- Closes the lower left side of a machine cabinet and lets out cooling air. 200 a year.
- Datum: the pillar's rear edge, at the cabinet's lower edge.
- The opening runs 1,131 mm back to the cabinet's rear face and 570 mm up to the next cover.
- Frame legs behind it have M5 threads at y = 26 and 1,104, z = 80 and 480.
- Frame tubes lie flush with the legs' outer faces, from z = 20 to 100 and z = 463 to 543.
- Two front fans with 116 mm openings blow in. Mains equipment stands inside, so a 12 mm finger must not enter.
- An earth stud is welded inside at y = 566, z = 410.

The frame tubes back the panel near its top and bottom edges and leave only 363 mm of free height. A flat 2 mm DC01 sheet does without folds. It measures 1,129 x 569 mm, which leaves narrow seams to the pillar and the cover above.

Air leaves through 48 slots of 68 x 7 mm. Together they open 223 cm², slightly more than the 211 cm² of both fan openings, so this side alone does not choke them. At 7 mm they keep fingers out. They stand in two groups with 123 mm of plain sheet between, where the earth stud is welded. Slots, outline and four 5.5 mm screw holes are laser-cut in one go. Powder coating comes after the stud is on.

The part in CadQuery (millimetres):

```python
"""Left lower cover. Here y = 0 is its own front edge, 2 mm behind the pillar's rear edge."""

import cadquery as cq

CLEARANCE = {2: 2.4, 2.5: 2.9, 3: 3.4, 4: 4.5, 5: 5.5, 6: 6.6, 8: 9}  # ISO 273, medium


def pm(half, mid=0):
    """The two values that lie half to each side of mid."""
    return (mid - half, mid + half)


def grid(first, second):
    return [(a, b) for a in first for b in second]


DEPTH = 1400
SKIRT = 150
BED_Z = 720
SHEET = 2
SEAM = 1
BACK = DEPTH - SHEET
FRONT = 220
LEG = 100
LEG_Y = (FRONT + LEG / 2, BACK - LEG / 2)
LEG_HOLE = 25
LEG_HOLE_Z = (230, 630)
COVER_Y = LEG_Y[0] + SEAM
LOWER_SIDE_SCREWS = grid((LEG_Y[0] + LEG_HOLE, LEG_Y[1] + LEG_HOLE), LEG_HOLE_Z)
LOUVRE = (68, 7)
LOUVRE_PITCH = (92, 26)
LOUVRE_COUNT = (3, 16)
LOUVRE_GROUP = 375
EXHAUST_ROWS, EXHAUST_Z = 8, 480

length, height = DEPTH - COVER_Y, BED_Z - SKIRT - SEAM

cover = (
    cq.Workplane("YZ")
    .rect(length, height, centered=False)
    .extrude(SHEET)
    .pushPoints([(y - COVER_Y, z - SKIRT) for y, z in LOWER_SIDE_SCREWS])
    .circle(CLEARANCE[5] / 2)
    .cutBlind(SHEET)
)

for y in pm(LOUVRE_GROUP / 2, length / 2):
    louvres = (
        cq.Workplane("YZ", origin=(0, y, EXHAUST_Z - SKIRT))
        .rarray(*LOUVRE_PITCH, LOUVRE_COUNT[0], EXHAUST_ROWS)
        .slot2D(*LOUVRE)
        .extrude(SHEET)
    )
    cover = cover.cut(louvres)

result = cover
```
